Each end of a robot's two levelling rods swings on a pin that stands out from a casting on one side only. Design that pin; a robot has four, so 2,400 are made a year.

Distances are from the casting's face. Inward: a 35 mm H7 bore, 32 mm deep, with an M12 thread in its floor. Outward: a spherical roller bearing, 30 × 62 × 25 mm, with its middle at 27 mm. The rod's eye round it starts at 4 mm, with a 54 mm bore there. A washer bears on the bearing's outer side and reaches to 54.7 mm; then comes a 9 mm wide lock nut, M30 × 1.5. The rod pushes or pulls with up to 10 kN, reversing at each move. The pin must not work loose.

10 kN at 27 mm bends the pin with 270 N m at the casting's face, and the direction reverses. A press fit alone might creep, so a screw through the pin also draws a collar onto the casting.

The pin is turned from 42CrMo4 bar. Its seat is ground to 35.05 mm for the press fit. The collar is 52 mm across and 8 mm thick, so it enters the eye's 54 mm bore without touching. A 40 mm step ends at 14.5 mm and sets the bearing; from there the pin is 30 mm, threaded over its last 14 mm and ending at 64 mm.

A 13.5 mm hole takes an M12 screw, whose head sinks into a 19 mm counterbore. At the casting's face the hollow 35 mm section sees 66 MPa. At the bearing's shoulder it is 49 MPa.

The model, in build123d:

```python
"""Tie pin."""

import math
from collections import namedtuple
from build123d import *

LEAD_IN = 1
PRESS = 0.05
CLEAR = {3: 3.4, 4: 4.5, 5: 5.5, 6: 6.6, 8: 9, 10: 11, 12: 13.5, 16: 17.5, 20: 22, 24: 26}
TIE_SEAT = 35
PIN_DEPTH = 32
TIE_SCREW_SEAT = 50


def half_section(points):
    """The sketch of a round piece: points (radius, z), or (radius, z, blend) for a rounded corner."""
    with BuildSketch(Plane.XZ) as sketch:
        with BuildLine():
            Polyline([p[:2] for p in points], close=True)
        make_face()
        for p in points:
            if any(p[2:]):
                fillet(sketch.vertices().sort_by_distance((*p[:2], 0))[0], p[2])
    return sketch.sketch


def spun(points, at=Location()):
    with BuildPart() as part:
        revolve(half_section(points), Axis.Z)
    return at * part.part


def steps(start, *lands, edge=LEAD_IN, inside=False):
    """The line of a turned face from lands (diameter, up to z), with a chamfer on each edge that stands out."""
    line, way = [], -1 if inside else 1
    for k, (d, end) in enumerate(lands):
        rise = [way * (d - lands[n][0]) / 2 if 0 <= n < len(lands) else 9 for n in (k - 1, k + 1)]
        first, last = (min(edge, max(r, 0)) for r in rise)
        line += [(d / 2 - way * first, start), (d / 2, start + first), (d / 2, end - last), (d / 2 - way * last, end)]
        start = end
    return [p for k, p in enumerate(line) if not k or math.dist(p, line[k - 1]) > 1e-6]


Turned = namedtuple("Turned", "outer inner threads grooves", defaults=((), (), ()))  # threads: diameter, pitch, z at the open end, z at the far end; grooves: diameter, z from and to


def turned_section(shape):
    return half_section([*shape.outer, *(shape.inner[::-1] or [(0, shape.outer[-1][1]), (0, shape.outer[0][1])])])


HOLES = ("drill", "ream", "tap")


def pilot(f):
    """Diameter and full depth of the drill that opens a hole."""
    return {"drill": (f.d, f.depth), "ream": (f.d - 0.3, f.depth), "tap": (round(f.d - f.other + 0.01, 1), f.depth + 3 * f.other)}[f.kind]


def cutter(f):
    """The room that one feature takes, below z = 0, or above it for a flat face."""
    if isinstance(f.d, tuple):
        with BuildPart() as part:
            with BuildSketch():
                if f.kind == "face":
                    Rectangle(*f.d)
                elif 2 * f.other < min(f.d):
                    RectangleRounded(*f.d, f.other)
                else:
                    SlotOverall(*f.d)
            extrude(amount=f.depth if f.kind == "face" else -f.depth)
        return part.part
    r, z = f.d / 2, -f.depth
    if f.kind in HOLES:
        d, depth = pilot(f)
        step = {"drill": [], "ream": [(r, z)], "tap": [(r, z), (d / 2, z)]}[f.kind]
        return spun([(0, 3), (r, 3), *step, (d / 2, -depth), (0, -depth - 0.3 * d)])
    return spun({"face": [(0, 0), (r, 0), (r, -z), (0, -z)],
                 "seat": [(0, 0), (r + LEAD_IN, 0), (r, -LEAD_IN), (r, z), (0, z)],
                 "spigot": [(r - LEAD_IN, 0), (f.other / 2, 0), (f.other / 2, z), (r, z), (r, -LEAD_IN)],
                 "channel": [(r - f.other / 2, 0), (r + f.other / 2, 0), (r + f.other / 2, z), (r - f.other / 2, z)]}.get(f.kind.replace("spot", "face"), [(0, 0), (r, 0), (r, z), (0, z)]))


def machine(features):
    """Cuts the features from the piece being built."""
    for holes in (False, True):
        if tools := [plane * tool for f in features if (f.kind in HOLES) == holes for tool in [cutter(f)] for plane in f.planes]:
            add(tools, mode=Mode.SUBTRACT)


TIE_PIN = Turned(steps(2 - PIN_DEPTH, (TIE_SEAT + PRESS, 0), (52, 8), (40, 14.5), (30, 64)), steps(2 - PIN_DEPTH, (CLEAR[12], TIE_SCREW_SEAT), (19, 64), edge=0), [(30, 1.5, 64, 50)])
shape = TIE_PIN
features = ()

with BuildPart() as part:
    revolve(turned_section(shape), Axis.Z)
    for d, z0, z1 in shape.grooves:
        revolve(half_section([(d / 2, z0), (d, z0), (d, z1), (d / 2, z1)]), Axis.Z, mode=Mode.SUBTRACT)
    machine(features)

result = part.part
```
